- Foot of a swinging fuse holder: its pivot, lower contact and link anchor.
- Datum: the tube's axis at its lower end. "In" is toward the post.
- The tube is 23 mm across for its first 25 mm, then 24. Its bore must stay open for arc gas.
- Pivot axis: 29 in, 9 below. Hooks 11 wide in two cheeks, 31 apart and 5 thick.
- Above the pivot and in from it, two fixed keepers, 21 apart, are hollowed to a 20.5 radius about it. Seen from the raised holder, they lie 34° to 51° in from straight up; it hangs 140° round from there. The raised holder must not lift out.
- A sprung leaf, 20 wide, presses with 60 N at 52 in and 46 up, passing 100 A.
- The link's tail, up to 5 thick, leaves the bore with up to 50 N and goes under an M6 screw with an 18 washer.
- Stopping a fall puts 1.6 kN on the pivot (estimate).
- Outdoors; 20,000 a year.

Pivot, runner, heel and link seat all point different ways from one socket, so this is an investment casting in brass, cast over a core pin. The socket is bored to 23.2 mm for a bonded tube, and a cross hole takes a locking screw.

The trunnions are 10 mm thick and 47 mm long, so they reach through both cheeks. Each takes 800 N: 10 MPa in shear. The hub between them is 30.4 mm wide and keeps the holder from leaning.

A curved runner, as wide as the hub and with a 20 mm outside radius, slides under both keepers with 0.5 mm to spare. It spans 130°, so the holder is held down through most of its rise and free as it hangs.

The heel is 14 mm wide, to pass between the keepers, and ends in a 2.5 mm radius that wipes on the leaf. A round seat, 18 mm across like the washer, faces down at a slant beside the bore, so the tail turns gently onto it.

The part in FreeCAD (millimetres):

```python
"""Lower ferrule."""

import math

import FreeCAD as App
import Part
from FreeCAD import Vector

CAST_R = 1
TRUNNION_D = 10
CHEEK_GAP = 31
FERRULE_D = 30
SOCKET_D = 23.2
LOWER_L = 25
MOUTH_D = 28
CORED_D = 21.5
HUB_AT, HUB_R, HUB_W, TRUNNION_L = (-29, -9), 8, CHEEK_GAP - 0.6, 47
RUNNER_R, RUNNER_T, RUNNER_FROM, RUNNER_ARC, RUNNER_WEB = 18, 4, 120, 130, 6
HEEL_TIP, HEEL_TIP_R, HEEL_W, HEEL_HOLE_AT, HEEL_HOLE = (-50, 45), 2.5, 14, (-33, 20), 5
HEEL = [(-12, 3), (-12, 21), (-22, 21, 4), (-27, 30, 10), (-48.5, 47), (-52.5, 45), (-51, 12, 10), (-37, 0, 6), (-37, -9),
        (-21, -9), (-21, 3, 3)]
LOCK_Z, LOCK_D, LOCK_L = 12, 3, 10  # the screw's tip bears on the tube, so its head stands clear
LINK_SCREW_D = 6
LINK_HOLE_L = 16
LOWER_SEAT_ANGLE = 40

Z = Vector(0, 0, 1)


def at(point):
    return App.Placement(Vector(point[0], 0, point[1]), App.Rotation())


def turn(axis, angle):
    return App.Placement(Vector(), App.Rotation(axis, angle))


def placed(shape, placement):
    return shape.transformed(placement.toMatrix())


def centred(radius, length):
    """A cylinder along z, centred on the origin."""
    return Part.makeCylinder(radius, length, Vector(0, 0, -length / 2))


def drill(radius, depth):
    """A hole down from the origin."""
    return Part.makeCylinder(radius, depth, Vector(), -Z)


def polar(radius, angle):
    return Vector(radius * math.cos(math.radians(angle)), radius * math.sin(math.radians(angle)), 0)


ACROSS = turn(Vector(1, 0, 0), 90)
LOWER_LINK_SEAT = at(HUB_AT) * turn(Vector(0, 1, 0), 180 - LOWER_SEAT_ANGLE) * at((0, HUB_R + 0.5))
LOWER_LOCK = at((0, LOCK_Z)) * turn(Vector(0, 1, 0), 90) * at((0, FERRULE_D / 2))
WASHERS = {6: (6.4, 18, 1.6), 8: (8.4, 16, 1.6), 10: (10.5, 20, 2)}  # bore, outside, thickness


def outline(corners):
    """A polygon with rounded corners."""
    points = [Vector(corner[0], corner[1], 0) for corner in corners]
    starts, ends, arcs = [], [], []
    for i, corner in enumerate(corners):
        point = points[i]
        start = end = point
        arc = None
        if len(corner) == 3:
            radius = corner[2]
            before = (points[i - 1] - point).normalize()
            after = (points[(i + 1) % len(points)] - point).normalize()
            half = before.getAngle(after) / 2
            start = point + before * (radius / math.tan(half))
            end = point + after * (radius / math.tan(half))
            middle = point + (before + after).normalize() * (radius / math.sin(half) - radius)
            arc = Part.Arc(start, middle, end).toShape()
        starts.append(start)
        ends.append(end)
        arcs.append(arc)
    edges = []
    for i in range(len(corners)):
        edges.append(Part.LineSegment(ends[i - 1], starts[i]).toShape())
        if arcs[i]:
            edges.append(arcs[i])
    return Part.Face(Part.Wire(edges))


machined = True

part = Part.makeCone(MOUTH_D / 2, FERRULE_D / 2, LOWER_L)
part = part.makeFillet(CAST_R, [e for e in part.Edges if isinstance(e.Curve, Part.Circle)])

heel = outline(HEEL).extrude(Z * HEEL_W).translated(Z * (-HEEL_W / 2))
tip = centred(HEEL_TIP_R, HEEL_W).translated(Vector(HEEL_TIP[0], HEEL_TIP[1], 0))
heel = heel.fuse(tip).removeSplitter()
part = part.fuse(placed(heel, ACROSS)).removeSplitter()
# the seam where the heel meets the ferrule
seam = [e for e in part.Edges if e.BoundBox.XMin > -FERRULE_D / 2 and e.BoundBox.XMax < 0]
part = part.makeFillet(CAST_R, seam)

web = Part.makeCylinder(RUNNER_R, RUNNER_WEB, Vector(0, 0, -RUNNER_WEB / 2), Z, RUNNER_ARC)
web = web.rotated(Vector(), Z, RUNNER_FROM)
part = part.fuse(placed(web, at(HUB_AT) * ACROSS)).removeSplitter()

runner_to = RUNNER_FROM + RUNNER_ARC
runner_mid = RUNNER_FROM + RUNNER_ARC / 2
outer, inner = RUNNER_R + RUNNER_T / 2, RUNNER_R - RUNNER_T / 2
first_tip = polar(RUNNER_R, RUNNER_FROM) + polar(RUNNER_T / 2, RUNNER_FROM - 90)
last_tip = polar(RUNNER_R, runner_to) + polar(RUNNER_T / 2, runner_to + 90)
slot = Part.Wire([
    Part.Arc(polar(outer, RUNNER_FROM), polar(outer, runner_mid), polar(outer, runner_to)).toShape(),
    Part.Arc(polar(outer, runner_to), last_tip, polar(inner, runner_to)).toShape(),
    Part.Arc(polar(inner, runner_to), polar(inner, runner_mid), polar(inner, RUNNER_FROM)).toShape(),
    Part.Arc(polar(inner, RUNNER_FROM), first_tip, polar(outer, RUNNER_FROM)).toShape(),
])
runner = Part.Face(slot).extrude(Z * HUB_W).translated(Z * (-HUB_W / 2))
runner = runner.makeChamfer(CAST_R, [e for e in runner.Edges if abs(e.CenterOfMass.z) > HUB_W / 2 - 0.01])
part = part.fuse(placed(runner, at(HUB_AT) * ACROSS)).removeSplitter()

hub = centred(HUB_R, HUB_W)
part = part.fuse(placed(hub, at(HUB_AT) * ACROSS)).removeSplitter()
trunnion = centred(TRUNNION_D / 2, TRUNNION_L)
trunnion = trunnion.makeChamfer(1, [e for e in trunnion.Edges if isinstance(e.Curve, Part.Circle)])
part = part.fuse(placed(trunnion, at(HUB_AT) * ACROSS)).removeSplitter()

seat = drill(WASHERS[LINK_SCREW_D][1] / 2, HUB_R)
part = part.fuse(placed(seat, LOWER_LINK_SEAT)).removeSplitter()

part = part.cut(centred(CORED_D / 2, 4 * LOWER_L))
part = part.cut(placed(centred(HEEL_HOLE / 2, 2 * HEEL_W), at(HEEL_HOLE_AT) * ACROSS))
if machined:
    part = part.cut(centred(SOCKET_D / 2, 4 * LOWER_L))
    part = part.cut(placed(drill(LINK_SCREW_D / 2, LINK_HOLE_L), LOWER_LINK_SEAT))
    part = part.cut(placed(drill(LOCK_D / 2, LOCK_L), LOWER_LOCK))

result = part.removeSplitter()
Part.show(result)
```
